This rod carries an actuator's thrust, 16 kN at peak, from its ball screw to the fitting outside. The datum is the rod's lower end with the actuator at its zero position; from there the rod moves 10.5 mm down and 30.5 mm up, without turning.

The screw ends in an M16 × 1.5 stud, 16 mm long, that enters at the datum. An 8 mm bolt comes up through the hollow screw to 47.5 mm; it must hold the rod if the screw breaks. The rod slides in a 28 mm bush from 28 to 44 mm and a scraper from 46 to 51 mm. Hall sensors beside it, at 37 mm, must see a ring magnet, 14 mm across and 18 mm long, inside the rod through the whole travel. Above, the end fitting has an M20 × 1.5 socket that starts at 77 mm and is 22.5 mm deep, with a 10 mm locknut under it. Rain reaches the rod. 120 a year.

The sensors have to look through the rod, so it must not be magnetic. That rules out ordinary steel and 17-4PH, and I turn it from 304 stainless, polished for bush and scraper.

The 28 mm part is 66 mm long. Fully out, 12.5 mm of its full diameter is still in the bush; fully in, its upper shoulder stays 4.5 mm above the scraper.

From below, one 14.5 mm bore does two jobs: its first 18.5 mm is tapped M16 for the screw, and the magnet sits above, from 19 to 37 mm. The magnet's centre is then within 1 mm of the sensors' height at mid travel. An M8 thread follows up to 50 mm, and the bolt engages 10.5 mm of it.

The top is an M20 × 1.5 stud that ends at 97 mm, 20 mm inside the fitting. The weakest section is its undercut, 17.6 mm across and solid: 16,000 / 243 = 66 MPa.

CAD program (CadQuery, mm):

```python
"""Output rod."""

import cadquery as cq

PITCH = {2: 0.4, 2.5: 0.45, 3: 0.5, 4: 0.7, 5: 0.8, 6: 1, 8: 1.25}  # ISO 261, coarse
B_ROD_Z, B_ROD_D, B_ROD_SHOULDER, B_ROD_STUD = 88, 28, 154, 185
B_MAGNET, B_MAGNET_AT = (14, 8.5, 18), 19  # in the rod, level with the stroke sensors at mid stroke


def drill(body, d, depth):
    """Drills a flat-bottomed hole up the axis from the lower end."""
    return body.faces("<Z").workplane(origin=(0, 0, 0)).hole(d, depth)


def tap(body, size, depth, pitch=None):
    """Blind tapped hole, drilled on past the thread."""
    pitch = pitch or PITCH[size]
    return drill(drill(body, size, depth), size - pitch, depth + 2 * pitch)


B_ROD_L, B_STUD_L = B_ROD_SHOULDER - B_ROD_Z, B_ROD_STUD - B_ROD_Z
B_ROD_SOCKET = 18.5
B_TIE_DEPTH = 50

part = (
    cq.Workplane("XY")
    .circle((B_ROD_D - 0.05) / 2)
    .extrude(B_ROD_L)
    .edges("%CIRCLE")
    .chamfer(1)
    .faces(">Z")
    .workplane(origin=(0, 0, 0))
    .circle(17.6 / 2)
    .extrude(3)
    .faces(">Z")
    .workplane(origin=(0, 0, 0))
    .circle(20 / 2)
    .extrude(B_STUD_L - B_ROD_L - 3)
    .faces(">Z")
    .edges()
    .chamfer(1.2)
)
part = tap(part, 16, B_ROD_SOCKET, 1.5)  # takes the ball screw
part = drill(part, 14.5, B_MAGNET_AT + B_MAGNET[2])  # holds the magnet
part = tap(part, 8, B_TIE_DEPTH)  # takes the tie bolt, the second load path

result = part
```
